All supply lines of a robot arm enter through the back of its base, and this part closes that opening to IP67. Coordinates are (y, z) in mm from the base's middle plane and the floor.

- Base: rear face ±66 by z = 4 to 183, opening ±54 by 18 to 169, six M4 threads at y = ±60, z = 14, 93, 173.
- Main connector, centred at (−30, 95): flange 43 × 113, body 34 × 84, four M4 × 10 screws on 32 × 103, through the 4 mm flange and a 0.8 mm gasket.
- Battery hatch, 61 × 152, centred at (24.5, 93): six M3 at ±26 and 0, ±71 from its centre. Cells and board on it pass a 43 × 134 way.
- Two air ports and a vent, thread M8, at (−28, 28), (−14, 28) and (−42, 28).
- M5 earth stud at (−40, 160).

The connector is plugged by hand. Make 1,500 a year.

The part is flat and full of openings, so it is laser cut from 5052-H32 sheet, then drilled and tapped in a jig and painted. The threads, the earth stud's hole and a 12 mm land round it on the inner face are masked, since paint there would clog the threads and could cut the plate off from earth. It needs no forming tool.

Thickness follows from the threads. The M8 ports and vent screw straight into the plate: 6 mm gives 6 / 1.25 = 4.8 turns, where 3 mm would give 2.4. The connector's M4 screws engage 5.2 mm, or 7.4 turns, so no nuts are needed inside.

The outline is 136 × 183 mm with 6 mm corners, and covers the whole rear face of the base. The connector's cut-out is 35 × 85, 0.5 mm clear of its body on each side. Beside it lies the 43 × 134 hatch opening. The web between the two is 15.5 mm wide, enough for both flanges to seat on, with 2.5 mm between them. Six 4.5 mm holes take the screws to the base, and a reamed 5 mm hole the earth stud.

CAD program (CadQuery, mm):

```python
"""Rear plate, lying flat: x and y here are the base's y and z, and z = 0 is the outer face."""

import cadquery as cq

CLEAR = {3: 3.4, 4: 4.5, 5: 5.5, 6: 6.6, 10: 11}
REAR_SCREWS = [(y, z) for y in (-60, 60) for z in (14, 93, 173)]
REAR_PLATE, REAR_T = (68, 2, 185), 6
CONNECTOR_AT = (-30, 95)
CONNECTOR_CUT = (35, 85)
CONNECTOR_HOLES = (32, 103)
REAR_PORTS, VENT_AT = [(-28, 28), (-14, 28)], (-42, 28)
HATCH_AT = (24.5, 93)
HATCH_WINDOW = (43, 134)
HATCH_SCREWS = [(HATCH_AT[0] + y, HATCH_AT[1] + z) for y in (-26, 26) for z in (-71, 0, 71)]
EARTH_STUD = (-40, 160)


def corners(sizes, about=(0, 0)):
    return [(about[0] + s * sizes[0] / 2, about[1] + t * sizes[1] / 2) for s, t in ((1, -1), (1, 1), (-1, 1), (-1, -1))]


def panel(sizes, r, about=(0, 0)):
    return cq.Workplane("XY").center(*about).rect(*sizes).extrude(REAR_T).edges("|Z").fillet(r)


REAR_TAPS, REAR_SEATS = [(corners(CONNECTOR_HOLES, CONNECTOR_AT), 4), ([*REAR_PORTS, VENT_AT], 8), (HATCH_SCREWS, 3)], [([EARTH_STUD], 5)]
holes = [(REAR_SCREWS, CLEAR[4]), *REAR_SEATS, *REAR_TAPS]
windows = [panel(CONNECTOR_CUT, 2, CONNECTOR_AT), panel(HATCH_WINDOW, 3, HATCH_AT)]

half_width, bottom, top = REAR_PLATE
plate = panel((2 * half_width, top - bottom), 6, (0, (bottom + top) / 2))
for window in windows:
    plate = plate.cut(window)
for spots, d in holes:
    plate = plate.cut(cq.Workplane("XY").pushPoints(spots).circle(d / 2).extrude(REAR_T))

result = plate
```
